A grapple's two jaws are linked by a short rod, so that one cylinder closes both. This part is the bearing in each eye of the rod.

What it meets:
- Rod: 90 mm thick, with a honed 75 mm hole through each eye.
- Pin: 64.85 mm, held in the jaw and greased from within.
- Jaw plates: 1 mm from the rod on each side.

What it must stand:
- up to about 400 kN along the rod as the jaws bite, while it swings slowly;
- concrete dust, grit and wash water at both ends.

Worn bearings must be replaceable without replacing the rod. Four are built in a year, plus spares.

With only 1 mm beside the rod there is no room for a flange, so this is a plain sleeve. It is turned from 16MnCr5 steel bar, case-hardened 1 mm deep to 60 HRC and ground, and presses out when worn.

Grit is the main threat, and any seal has to lie inside the rod's thickness. The sleeve is therefore 82 mm long, which leaves 4 mm at each end of the hole for a dust seal. A groove 5 mm wide and 1 mm deep runs round the middle of the bore, where the pin's grease comes out; a plain bore would not spread it. Groove and chamfers leave 75 mm of the bore to bear, so the pressure is 400,000 / (65 x 75) = 82 N/mm². Greased phosphor bronze stands only about 40 while it swings under load, and even a plain bore would put 77 on it. Greased hardened steel on hardened steel stands about 100, so the pin must be hard too: its designer is asked to induction-harden it to 55 HRC, 2 mm deep, over the 90 mm inside the rod, and to keep it at 64.85 mm. Steel on steel scuffs if it runs dry, so the joint must be greased daily.

The outside is 0.08 mm larger than the hole, for the press fit. One end tapers over 3 mm to start it straight. The bore is ground 0.08 mm over 65 and closes by about 0.06 when pressed in, which leaves about 0.17 mm of running clearance. Another weak point is side thrust: without a flange, the rod's own faces rub on the jaws.

CAD program (FreeCAD, mm):

```python
"""Tie rod bush. It leaves room for a dust seal at each end."""
# 16MnCr5, case-hardened 1 mm deep to 60 HRC; bore and outside are ground afterwards

import FreeCAD as App
import Part
from FreeCAD import Vector


def outline(*corners):
    points = [Vector(x, 0, z) for x, z in corners]
    return Part.Face(Part.makePolygon(points + points[:1]))


DUST_SEAL = (5, 4)
PRESS = 0.08  # interference in the rod; the bore is ground as much over size, for it closes
LEAD = 1  # lead-in chamfers
PIN = 65
TIE_BUSH = PIN + 10
EYE_WIDTH = 90
GROOVE, GROOVE_DEPTH = 5, 1  # it spreads the grease from the pin's outlet

r, outer, half = (PIN + PRESS) / 2, (TIE_BUSH + PRESS) / 2, EYE_WIDTH / 2 - DUST_SEAL[1]
profile = outline((r + LEAD, -half), (outer - LEAD, -half), (outer, 3 * LEAD - half), (outer, half), (r + LEAD, half), (r, half - LEAD),
                  (r, GROOVE / 2), (r + GROOVE_DEPTH, GROOVE / 2), (r + GROOVE_DEPTH, -GROOVE / 2), (r, -GROOVE / 2), (r, LEAD - half))

result = profile.revolve(Vector(0, 0, 0), Vector(0, 0, 1), 360)
Part.show(result)
```
